Wanted: the hub for a 100 mm classroom-robot wheel, 25 mm wide. The wheel's mid-plane is the datum, plus toward the robot.

A soft tyre is moulded straight onto the hub's 89 mm rim in a second mould; it must not creep off sideways. The hub is driven by a steel collar: a round body of 15 mm down to z = 11, a hexagon 12 mm across flats from there to -6.8, then a 7 mm spigot to -9. An M4 screw with a 9 mm washer closes on the spigot's end from outside; washer and head are 3.9 mm high. Pupils refit the wheel often, and it mustn't rattle.

The wheel carries up to 55 N and 0.48 N m indoors. We build 800 a year.

PA6 takes the knocks and the heat of the second moulding. A two-plate mould parted in the mid-plane is enough, because the faces draft away from it by 0.75 degrees. Six spokes, 2.4 mm thick, join the rim to a star-shaped middle, with a 2.5 mm ledge of web along their edges. Even if one spoke took all 55 N, it would see about 1 MPa.

Round the rim runs a key, 2 x 2 mm, that locks the tyre sideways. The hexagonal socket tapers by 0.55 degrees a side down to exactly 12 mm at its floor, so the collar seats without play. The floor is 2.2 mm thick, level with the spigot's end, and the screw sits in a recess 3.5 mm deep, its head 0.4 mm proud.

Pockets from the inner side core the star's arms and the spokes' tips against sink marks. Six 4.5 mm eyes lie on a 37.5 mm circle.

CAD program (build123d, mm):

```python
"""Wheel hub."""

import math
from build123d import *

PLATE_W = 148
WHEEL_W = 25
TRACK = 201
RIM_D, RIM_T, RIM_KEY_W, RIM_KEY_H = 89, 2, 2, 2
SPOKES, SPOKE_T, SPOKE_BLEND = 6, 2.4, 4
EYE_PCD, EYE_D, EYE_HOLE = 37.5, 7.4, 4.5
STAR_ROOT_R, STAR_NECK, STAR_BLEND = 9.2, 3.6, 2.5
WEB_T, WEB_LEDGE, SKIN = 2.4, 2.5, 2.2
TIP_CORE_D, TIP_CORE_PCD, TIP_CORE_DEPTH = 2.6, 83.4, 15  # the spokes' tips are cored from the inner side against sinks
HEAD_SEAT_D, HEAD_SEAT_DEPTH = 10.5, 3.5
SOCKET_DRAFT, PILOT_PLAY, SHOULDER_GAP, ARM_CORE_D, ARM_CORE_PCD = 0.55, 0.1, 0.4, 4.2, 23
DRAFT = 0.75
FLANGE_T = 4
COLLAR_D = 15
COLLAR_L = 7
COLLAR_Z = -4.5
HEX_AF = 12
SPIGOT_D = 7
WHEEL_Z = PLATE_W / 2 + FLANGE_T - TRACK / 2


def level(z):
    return Plane.XY.offset(z)


def lean(depth):
    return depth * math.tan(math.radians(DRAFT))


def spoke_gap():
    """The opening between two spokes, about the x axis."""
    half, eye_r = 180 / SPOKES, EYE_PCD / 2
    with BuildSketch() as gap:
        Circle(RIM_D / 2 - RIM_T)
        Polygon((0, 0), Vector(RIM_D, 0).rotate(Axis.Z, -half), Vector(RIM_D, 0).rotate(Axis.Z, half), align=None, mode=Mode.INTERSECT)
        with PolarLocations(0, 2, -half, 4 * half):
            Rectangle(2 * RIM_D, SPOKE_T, mode=Mode.SUBTRACT)
        fillet(gap.vertices().group_by(Axis.X)[-1], SPOKE_BLEND)
        with PolarLocations(eye_r, 2, -half, 4 * half):
            Circle(EYE_D / 2, mode=Mode.SUBTRACT)
        neck = Vector(eye_r, -STAR_NECK / 2).rotate(Axis.Z, half)
        eye = Vector(eye_r, 0).rotate(Axis.Z, half)
        Polygon((0, 0), (eye.X, -eye.Y), (neck.X, -neck.Y), (STAR_ROOT_R, 0), (neck.X, neck.Y), (eye.X, eye.Y), align=None, mode=Mode.SUBTRACT)
        fillet(gap.vertices().filter_by(lambda v: math.hypot(v.X, v.Y) < eye_r + EYE_D), STAR_BLEND)
    return gap.sketch


def hub_cores():
    """The collar's socket and the pockets behind the star's arms and the spokes' tips, all open to the inner side"""
    floor, shoulder = -WHEEL_W / 2 + HEAD_SEAT_DEPTH + SKIN, COLLAR_Z - COLLAR_L - WHEEL_Z - SHOULDER_GAP
    with BuildPart() as cores:
        # The socket narrows to the hexagon's own size, so that it seats without backlash; the collar's body centres its mouth
        with BuildSketch(level(floor)):
            RegularPolygon(HEX_AF / 2, 6, major_radius=False)
        extrude(amount=WHEEL_W / 2 - floor, taper=-SOCKET_DRAFT)
        with BuildSketch(level(shoulder)):
            Circle((COLLAR_D + PILOT_PLAY) / 2)
        extrude(amount=WHEEL_W / 2 - shoulder, taper=-DRAFT)
        with BuildSketch(level(WHEEL_W / 2)):
            with PolarLocations(ARM_CORE_PCD / 2, SPOKES):
                Circle(ARM_CORE_D / 2)
        extrude(amount=-(WHEEL_W - SKIN), taper=DRAFT)
        with BuildSketch(level(WHEEL_W / 2)):
            with PolarLocations(TIP_CORE_PCD / 2, SPOKES):
                Circle(TIP_CORE_D / 2)
        extrude(amount=-TIP_CORE_DEPTH, taper=DRAFT)
    return cores.part


face, rim = WHEEL_W / 2, RIM_D / 2
gap, cores = spoke_gap(), hub_cores()
with BuildSketch() as window:
    add(gap)
    offset(amount=-WEB_LEDGE)
with BuildPart() as hub:
    with BuildSketch(Plane.XZ):
        side = [(0, face), (rim, face), (rim + lean(face), RIM_KEY_W / 2), (rim + RIM_KEY_H, RIM_KEY_W / 2)]
        Polygon(*[(r, -z) for r, z in side], *side[::-1], align=None)
    revolve(axis=Axis.Z)
    for way in (-1, 1):
        with BuildSketch(level(way * face)):
            with PolarLocations(0, SPOKES, 180 / SPOKES):
                add(gap)
        extrude(amount=-way * (face - WEB_T / 2), taper=DRAFT, mode=Mode.SUBTRACT)
    with BuildSketch():
        with PolarLocations(0, SPOKES, 180 / SPOKES):
            add(window.sketch)
    extrude(amount=WEB_T, both=True, mode=Mode.SUBTRACT)
    with BuildSketch():
        with PolarLocations(EYE_PCD / 2, SPOKES):
            Circle(EYE_HOLE / 2 - lean(face))
    extrude(amount=face, both=True, taper=-DRAFT, mode=Mode.SUBTRACT)
    add(cores, mode=Mode.SUBTRACT)
    with BuildSketch(level(-face)):
        Circle(HEAD_SEAT_D / 2)
    extrude(amount=HEAD_SEAT_DEPTH, taper=DRAFT, mode=Mode.SUBTRACT)
    Cylinder((SPIGOT_D + PILOT_PLAY) / 2, WHEEL_W, mode=Mode.SUBTRACT)

result = hub.part
```
